A robot's shoulder hangs on an upright plate that stands on its turntable. Both plates are 8 mm aluminium. Sideways force on the raised arm tips the upright with 36 N m, and two braces, one near each edge, must share that. Design the brace.

The datum is the inner corner where the two plates meet. One countersunk M4 × 16 screw comes up through the turntable, 17 mm from the upright. Another comes through the upright, 26 mm above the turntable. Each brace has a strip 10 mm wide, centred on its screws, and may run 40 mm along the turntable and 70 mm up. The shoulder's drive and its cover fill the rest. It turns with the arm in a dry room. Ten a year.

Each brace takes 18 N m. If the upright tips outward, it pivots on its outer edge, 8 mm beyond the corner, and the lower screw holds at 17 + 8 = 25 mm. That is 720 N, an easy load for M4.

A flat triangle does this. I mill it from 8 mm 6061, which leaves 2 mm beside each M4 thread in the edge. The foot is 32 mm long, so it reaches 15 mm past its screw and supports the plate when the load turns inward. The upright then pivots on the foot's end, and the lower screw holds at only those 15 mm. That is 1,200 N, the most it has to hold, and still easy for M4. The back is 58 mm high, more than twice the screw's height.

Both threads are 9.5 mm deep, and the screws use 8 mm of that. The slope runs between two blunt 4 mm ends, which are easier to hold and to handle than points. At the upper screw the brace is still 20 mm deep, so about 9 mm of metal remains beyond the drilled hole.

The model, in FreeCAD:

```python
"""Gusset, drawn lying flat: from the plates' inner corner, x runs along the turntable and y up the upright; z is its thickness."""

import FreeCAD as App
import Part
from FreeCAD import Vector

THREAD_PITCH = {3: 0.5, 4: 0.7, 5: 0.8, 6: 1}
PLATE_T = 8
SHORT_THREAD = 9.5
GUSSET_L, GUSSET_H, GUSSET_TIP, GUSSET_SCREW_X, GUSSET_SCREW_Z = 32, 58, 4, 17, 26


def tap_depths(m, thread):
    """Depth of the tap's tip and of the drill's full diameter, for a blind thread."""
    return thread, thread + 2 * THREAD_PITCH[m]


def blind(d, depth, core, drilled):
    """A blind hole from z = 0 downward: d wide to depth, then the drilled core and its point."""
    down = Vector(0, 0, -1)
    mouth = Part.makeCylinder(d / 2, depth, Vector(0, 0, 0), down)
    drill = Part.makeCylinder(core / 2, drilled - depth, Vector(0, 0, -depth), down)
    point = Part.makeCone(core / 2, 0, 0.18 * core, Vector(0, 0, -drilled), down)
    return mouth.multiFuse([drill, point])


def tapped(m, thread):
    return blind(m, thread, m - THREAD_PITCH[m], tap_depths(m, thread)[1])


def edge_mouths(origins, out):
    """Places for holes that go into an edge whose normal is out."""
    turn = App.Rotation(Vector(0, 0, 1), Vector(*out))
    return [App.Placement(Vector(*o), turn) for o in origins]


def gusset_outline():
    points = [(0, 0), (GUSSET_L, 0), (GUSSET_L, GUSSET_TIP), (GUSSET_TIP, GUSSET_H), (0, GUSSET_H), (0, 0)]
    return Part.Face(Part.makePolygon([Vector(x, y, 0) for x, y in points]))


gusset = gusset_outline().extrude(Vector(0, 0, PLATE_T))
mouths = edge_mouths([(GUSSET_SCREW_X, 0, PLATE_T / 2)], (0, -1, 0)) + edge_mouths([(0, GUSSET_SCREW_Z, PLATE_T / 2)], (-1, 0, 0))
for place in mouths:
    gusset = gusset.cut(tapped(4, SHORT_THREAD).transformed(place.toMatrix()))

result = gusset.removeSplitter()
Part.show(result)
```
